- Four posts hold a sheet-metal belt cover off a motor plate.
- From the plate's face: the inside of the cover's front is at 42.8 mm. The cover's own rim touches the plate, so the post must not hold it off.
- Plate: blind M4 thread, 9.5 deep. Cover: M4 x 8 screws through 1.2 mm sheet.
- The nearest turning part is a 49 mm flange whose axis is 35.8 mm from the post's.
- Load: the cover's weight and knocks. The cover comes off for belt service, and the post must stay put when its screw is undone.
- 2,400 a year.

The post has to be tightened harder than the cover screw, so it needs spanner flats. Hexagon bar 7 mm across flats has them already, so it is sawn to length and only its ends are turned. Its corners reach 4 mm from centre, against 35.8 - 24.5 = 11.3 mm of room.

One end is an M4 stud 8 mm long, short of the 9.5 mm thread. A relief of 2.9 mm diameter, 1.5 mm long, lets the shoulder seat flat on the plate, and that shoulder keeps the post upright. The other end is tapped M4, 9.5 deep, where 6.8 mm of screw engages.

The body is 42.8 mm long, so the front meets the post as the rim meets the plate. Free-cutting steel suits the small threads, and zinc protects it.

CAD program (CadQuery, mm):

```python
"""Cover post."""

import math

import cadquery as cq

EDGE = 0.5
SHEET_T = 1.2
CASE_DEPTH = 44
POST_HEX = 7
POST_STUD = 8
POST_RELIEF_D, POST_RELIEF_L = 2.9, 1.5
PITCH = {3: 0.5, 4: 0.7, 5: 0.8, 6: 1, 8: 1.25}
TAP_DRILL = {3: 2.5, 4: 3.3, 5: 4.2, 6: 5, 8: 6.8}
DEPTH = {"rail": 11.5, "bolt": 12, "cover": 12.5, "plate": 14.5, "nut": 12, "cap": 11.5, "small": 6.5,
         "clamp": 10, "retainer": 9, "buffer": 11.5, "axle": 10.5, "post": 9.5, "grease": 8}  # tapped depths
POST_L = CASE_DEPTH - SHEET_T


def tap(places, size, depth):
    """Blind threads, drilled two pitches deeper."""
    return places.cboreHole(TAP_DRILL[size], size, depth, depth + 2 * PITCH[size])


def turned(*points):
    """Half section (radius, z) of a round piece."""
    return cq.Workplane("XZ").polyline(points).close()


def hexagon(flats):
    return cq.Workplane("XY").polygon(6, flats / math.cos(math.pi / 6))


post = hexagon(POST_HEX).extrude(POST_L)
neck = POST_RELIEF_D / 2
stud = turned((0, 0), (neck, 0), (neck, -POST_RELIEF_L), (2, -POST_RELIEF_L), (2, EDGE - POST_STUD),
              (2 - EDGE, -POST_STUD), (0, -POST_STUD)).revolve(360, (0, 0, 0), (0, 1, 0))
post = post.union(stud)
post = tap(post.faces(">Z").workplane(origin=(0, 0, POST_L)), 4, DEPTH["post"])

result = post
```
